Each of the four arms of a drone needs a foot. The complete aircraft weighs 4 kg and sets down at 0.5 m/s on hard ground. Assume a level landing that all four share, and take the arms as rigid.

The foot goes under the arm, centred 42 mm inboard of the motor axis. The arm is flat there and at least 15.4 mm wide, and it may not be drilled. Screw tips elsewhere hang 6 mm below the arm's underside, and must stay off the ground. The top of the battery may not rise much, so don't make the foot taller than 15 mm. It meets wet grass and grit, and owners will want to replace it by hand. Yearly need: 20,000.

Each foot must absorb a quarter of ½ x 4 x 0.5² J, or 0.125 J, within the height left under the screw tips. I use firm self-adhesive EVA foam, 12 mm thick, so the tips start 6 mm off the ground.

Seen from below the foot is 32 x 14 mm with round ends, an area of 406 mm². The 14 mm width stays within the arm, and the round ends leave no corners to peel. At 0.5 MPa for a quarter of its thickness, the foam gives about 68 N/mm. Taken as a straight line, the landing then uses some 2 mm and leaves 4 mm under the tips. The foam's curve is an estimate, so this needs a drop test.

The shape is the same all the way through, so a steel-rule die cuts it from strip. The adhesive back needs no hole in the arm, and a worn foot peels off.

CAD program (build123d, mm):

```python
"""Damper. A foot of firm self-adhesive EVA foam: 250 kg/m3, 0.5 MPa at a quarter of its thickness."""

from build123d import *

DAMPER_T = 12
DAMPER_SIZE = (32, 14)

with BuildPart() as damper:
    with BuildSketch():
        SlotOverall(*DAMPER_SIZE)
    extrude(amount=DAMPER_T)

result = damper.part
```
